- Carries a machine's switchgear and valves, about 6 kg, and goes in as one wired unit.
- Datum: middle of the lower edge; x across, to the left as seen from the front; y up.
- Frame: two 35 mm square tubes behind the plate, centred at y 15 and 450, each with M4 threads at x 0 and ±255. Their flanges hold the plate 0.8 mm off.
- Way in: lowered through an opening 550 mm wide.
- M4 fixings, all from the front:
  - three rails, x −43 and 223, at y 65, 205 and 345
  - three ducts, same x, at y 135, 275 and 415
  - valve block, x −229 and −91, at y 285
  - socket channel, x 248, at y 122 and 421
- One M4 earth stud; the plate must conduct to what is screwed on it.
- 60 a year.

The opening limits the width: 540 mm leaves 5 mm on each side. The plate is 465 mm high, so both rows of frame screws lie 15 mm inside its edges.

Bare galvanised sheet resists rust in a dry cabinet and still conducts, so no paint has to be scraped off under the earth stud or the rails. At 2 mm the plate weighs about 4 kg. With its equipment, each of the six frame screws carries some 16 N.

All sixteen equipment fixings are 5.4 mm holes for pressed-in M4 nuts. The sheet alone would give less than three threads, and loose nuts can't be reached once the plate is in. The nuts stand 2 mm proud at the back, more than the 0.8 mm gap, so they must miss the tubes; the nearest does by about 7.5 mm.

Everything is flat, so one laser cut makes the outline and all holes.

CAD program (build123d, mm):

```python
"""Control plate, seen from the back, where the nuts are pressed in. x across, y up from its lower edge."""

from build123d import *

DOWN = (0, 0, -1)
CLEAR = {3: 3.4, 4: 4.5, 5: 5.5, 6: 6.6, 8: 9, 10: 11}
CLINCH = {4: (5.4, 7.9, 2), 6: (8.7, 11, 4)}  # self-clinching nuts: hole, body, height
CLINCH_HOLE = CLINCH[4][0]
STUD_D = 4
SHEET = 2
PANEL_RAIL_Z = (130, 565)
PANEL_W, PANEL_Z, PANEL_SCREW_X = 540, (115, 580), (-255, 0, 255)
ROW_X = 90
ROW_Z = (460, 320, 180)
DUCT_Z = (530, 390, 250)
ROW_SCREWS = (-133, 133)
PLATE_STUD = (-70, 190)
MANIFOLD_X = -160
MANIFOLD_Z = 400
MANIFOLD_SCREWS = 138
CHANNEL_SCREW_Z = (237, 536)
PLUG_X = 248


def facing(spot, out, x=None):
    return Plane(origin=spot, x_dir=x, z_dir=out).location


def about(size, middle=0):
    return middle - size / 2, middle + size / 2


def block(x, y, z, r=0, mode=Mode.ADD):
    with BuildSketch(Plane.XY.offset(z[0])) as outline:
        with Locations((sum(x) / 2, sum(y) / 2)):
            RectangleRounded(x[1] - x[0], y[1] - y[0], r) if r else Rectangle(x[1] - x[0], y[1] - y[0])
    extrude(outline.sketch, z[1] - z[0], mode=mode)


def drill(spots, out, d, depth, lead_in=0):
    below = dict(align=(Align.CENTER, Align.CENTER, Align.MAX), mode=Mode.SUBTRACT)
    with Locations(*[facing(s, out) for s in spots]):
        Cylinder(d / 2, depth, **below)
        if lead_in:
            Cone(d / 2, d / 2 + lead_in, lead_in, **below)


RAIL_FIXINGS = [(ROW_X + x, z) for z in ROW_Z for x in ROW_SCREWS]
DUCT_FIXINGS = [(ROW_X + x, z) for z in DUCT_Z for x in ROW_SCREWS]
MANIFOLD_FIXINGS = [(x, MANIFOLD_Z) for x in about(MANIFOLD_SCREWS, MANIFOLD_X)]
CHANNEL_FIXINGS = [(PLUG_X, z) for z in CHANNEL_SCREW_Z]
PLATE_FIXINGS = RAIL_FIXINGS + DUCT_FIXINGS + MANIFOLD_FIXINGS + CHANNEL_FIXINGS

flat = lambda points: [(x, z - PANEL_Z[0], 0) for x, z in points]
with BuildPart() as p:
    block(about(PANEL_W), (0, PANEL_Z[1] - PANEL_Z[0]), (0, SHEET), 4)
    drill(flat([(x, z) for x in PANEL_SCREW_X for z in PANEL_RAIL_Z]), DOWN, CLEAR[4], SHEET)
    drill(flat(PLATE_FIXINGS), DOWN, CLINCH_HOLE, SHEET)
    drill(flat([PLATE_STUD]), DOWN, STUD_D, SHEET)

result = p.part
```
